This is the floor of a box that guides a vertical ram, and it bolts down on a carriage. Datum: ram axis, in mm.

- Carriage below: M10 threads at x ±157, y ±92.5 and ±277.5; 8 mm dowels at (-157, -30) and (157, 30).
- Side walls above, 20 thick, stand at x = ±126 with M10 threads in their feet at y ±75 and ±225. End walls stand at y = ±110, threads at x ±80.
- The moving ram fills x -89 to 60 and y -82 to 79.
- At the top of its stroke a 25 mm buffer on the ram strikes the underside at (0, -102).
- A hard stop tips the box sideways with 10 kN m.
- The carriage is 610 deep.
- Make 40 a year.

The ram and its buffer decide the opening. A window of 164 x 174 mm, shifted 14 mm toward the ram's wider side, leaves 5 to 8 mm around the ram. Its front edge is at y = -87, so the whole buffer, which starts at y = -89.5, lands on solid plate.

The walls are screwed from underneath, twelve M10 with heads sunk 11 mm, because the underside must lie flat on the carriage. Eight plain holes outside the walls take the screws from above.

The walls' screws stand 31 mm inside the carriage's screw row. The tipping load puts 10 / 0.314 = 32 kN on that arm; on the 538 x 20 mm left beside the four counterbores that is 28 MPa, low for 6061. The plate is milled, and its two dowel holes are reamed together with the carriage plate.

The model, in FreeCAD:

```python
"""Housing base."""

import FreeCAD as App
import Part
from FreeCAD import Vector

ALU = 20
CLEARANCE = {5: 5.5, 6: 6.6, 8: 9, 10: 11, 12: 13.5, 16: 17.5, 20: 22}
COUNTERBORE = {6: (11, 7), 8: (15, 9), 10: (18, 11)}
UP = Vector(0, 0, 1)
DOWN = Vector(0, 0, -1)


def row(count, pitch, middle=0):
    return [middle + (k - (count - 1) / 2) * pitch for k in range(count)]


def grid(xs, ys):
    return [(x, y) for x in xs for y in ys]


def on(z, points):
    return [Vector(x, y, z) for x, y in points]


BLOCK25_H = 40
BASE_W = 356
SADDLE_D = 610
SMALL_R_CORNER = 3
BASE_WINDOW = (-14, 0, 164, 174)
WINDOW_R = 10
BASE_SCREWS, BASE_DOWELS = grid(row(2, 314), row(4, 185)), [(-157, -30), (157, 30)]
HOUSING_W = 232
RAM = 120
HOUSING_IN = RAM / 2 + BLOCK25_H
CHEEK_TOP = 2 * (HOUSING_IN + ALU)
CHEEK_FOOT_SCREWS, WALL_FOOT_SCREWS = row(4, 150), row(2, 160)
BASE_WALL_SCREWS = grid(row(2, HOUSING_W + ALU), CHEEK_FOOT_SCREWS) + grid(WALL_FOOT_SCREWS, row(2, CHEEK_TOP - ALU))


def rounded_plate(x, y, wide, deep, radius):
    box = Part.makeBox(wide, deep, ALU, Vector(x - wide / 2, y - deep / 2, 0))
    corners = [e for e in box.Edges if e.BoundBox.ZLength > ALU / 2]
    return box.makeFillet(radius, corners)


def drilled(shape, points, d, depth, facing=UP):
    return shape.cut([Part.makeCylinder(d / 2, depth, p, facing * -1) for p in points])


def counterbored(shape, points, size, depth, facing=UP):
    shape = drilled(shape, points, CLEARANCE[size], depth, facing)
    return drilled(shape, points, *COUNTERBORE[size], facing)


def make_housing_base():
    plate = rounded_plate(0, 0, BASE_W, SADDLE_D, SMALL_R_CORNER)
    plate = plate.cut(rounded_plate(*BASE_WINDOW, WINDOW_R))
    plate = drilled(plate, on(ALU, BASE_SCREWS), CLEARANCE[10], ALU)
    plate = drilled(plate, on(ALU, BASE_DOWELS), 8, ALU)
    plate = counterbored(plate, on(0, BASE_WALL_SCREWS), 10, ALU, DOWN)
    return plate.removeSplitter()


result = make_housing_base()
Part.show(result)
```
